The joint between the body and bonnet of a small gate valve has to stay tight for years against drinking water or neutral sewage at up to 60 °C and 16 bar from inside, with a 24 bar test when new. Its two flat, epoxy-coated iron faces are screwed hard together, and the seal we need lies in a groove in the bonnet's face: a rounded rectangle centred on the stem axis, whose inner wall measures 84.5 x 52.5 mm with 22.25 mm corners, 3.5 mm wide and 3.4 mm deep, all over the coating. The bonnet is lowered onto the body with the groove facing down, so the seal must stay in by itself; we need 5,000 a year.

The iron faces carry the clamping, so the seal only has to fill the height of the groove with some pressure in hand. I make it a bead 4.2 mm high, which the closing joint presses to 3.4 mm, a squeeze of 0.8 / 4.2 = 19%.

Rubber changes shape but hardly volume, so the groove needs spare room. The bead is 2.5 mm wide and its section is about 10 mm², or 84% of the groove's 3.5 x 3.4 = 11.9 mm². At 3 mm wide it would have 12.1 mm² and hold the faces apart.

The ring's inside is 83.6 x 51.6 mm, 0.9 mm less each way than the groove's inner wall. It is stretched over that wall and grips it while the bonnet hangs face down. Rounds of 1.1 mm on the upper edges lead it in.

EPDM suits drinking water at 60 °C. The ring is compression moulded, flat side on a plain plate.

CAD program (build123d, mm):

```python
"""Bonnet gasket. Stretched over the groove's inner wall, so that it stays in while the bonnet is lowered."""

from build123d import *

ROOM_X, ROOM_Y, ROOM_R = 40, 24, 20  # wedge chamber
GROOVE_OFF = 4
GROOVE_W = 4
BEAD_W, BEAD_H = 2.5, 4.2  # the gasket before it is squeezed
GRIP = 0.4


def round_room(inner, outer):
    """A band round the wedge chamber, between two distances from it."""
    with BuildSketch() as sketch:
        for grow, mode in ((outer, Mode.ADD), (inner, Mode.SUBTRACT)):
            RectangleRounded(2 * (ROOM_X + grow), 2 * (ROOM_Y + grow), ROOM_R + grow, mode=mode)
    return sketch.sketch


inner = GROOVE_OFF - GROOVE_W / 2 - GRIP / 2
with BuildPart() as part:
    with BuildSketch():
        add(round_room(inner, inner + BEAD_W))
    extrude(amount=BEAD_H)
    fillet(part.edges().group_by(Axis.Z)[-1], 1.1)

result = part.part
```
